A racing robot of 230 g gets its grip from two of these treads. Each belongs on a PP wheel core 10 mm wide. About the core's middle plane and axis, the drum measures 31 mm at both faces and widens inward by 1 degree. A central rib, 34 mm in diameter and 2 mm wide, has twelve notches 3 mm wide and 1 mm deep.

The wheel turns at 1850 rpm and should reach 3.5 m/s at the rim. Screw heads hang 16.9 mm below the axle and need 3 mm of air over the floor. There is room for a wheel of 45 x 12 mm.

Each wheel carries 0.77 N while driving and 14 N under a leaning hand. From rest the motor can spin it, so friction on smooth, dusty boards limits acceleration. Yearly need: 1,200.

Grip comes first, so the tread is a soft TPE of 30 Shore A. It is moulded straight over the core: it bonds to the PP and fills the notches, which a stretched-on band would not.

Speed alone would allow about 36 mm, but the screw heads ask for a radius of at least 19.9 mm. I take 41 mm, which gives 3.6 mm of air and 4.0 m/s. That leaves 5 mm of rubber at the faces and 3.5 mm over the rib.

The tread is as wide as the core, 10 mm, and its running face is plain. Edges of 1.2 mm radius let it slide sideways in a turn without catching. The mould parts at one shoulder and is fed from the same side, so no seam or gate mark touches the floor.

The model, in build123d:

```python
"""Tyre."""

import math
from build123d import *

WHEEL_D, WHEEL_W, TYRE_EDGE = 41, 10, 1.2
CORE_D = 31
RIB_D, RIB_W, RIB_NOTCHES, RIB_NOTCH_W = 34, 2, 12, 3  # keys the tread
DRAFT, MOULD_FILLET = 1, 0.35


def rounded_outline(corners):
    """A sketch through corners (x, y, radius)."""
    with BuildSketch() as outline:
        with BuildLine():
            Polyline(*[(x, y) for x, y, r in corners], close=True)
        make_face()
        for x, y, r in corners:
            if r:
                fillet(outline.vertices().sort_by_distance((x, y, 0))[0], r)
    return outline.sketch


def core_rim():
    """All of the core that the tread lies on: a drum with draft to both sides, and the notched rib."""
    root = CORE_D / 2 + math.tan(math.radians(DRAFT)) * (WHEEL_W - RIB_W) / 2
    half = [(0, WHEEL_W / 2, 0), (CORE_D / 2, WHEEL_W / 2, 0), (root, RIB_W / 2, MOULD_FILLET), (RIB_D / 2, RIB_W / 2, 0)]
    with BuildPart() as rim:
        with BuildSketch(Plane.XZ):
            add(rounded_outline([(x, -z, r) for x, z, r in half] + half[::-1]))
        revolve()
        with BuildSketch():
            with PolarLocations(RIB_D / 2, RIB_NOTCHES, start_angle=180 / RIB_NOTCHES):
                RectangleRounded(RIB_D - CORE_D - 1, RIB_NOTCH_W, MOULD_FILLET)
        extrude(amount=RIB_W, both=True, mode=Mode.SUBTRACT)
    return rim.part


def tyre_envelope():
    with BuildPart() as envelope:
        Cylinder(WHEEL_D / 2, WHEEL_W)
        fillet(envelope.edges().filter_by(GeomType.CIRCLE), TYRE_EDGE)
    return envelope.part


with BuildPart() as tyre:
    add(tyre_envelope())
    add(core_rim(), mode=Mode.SUBTRACT)

result = tyre.part
```
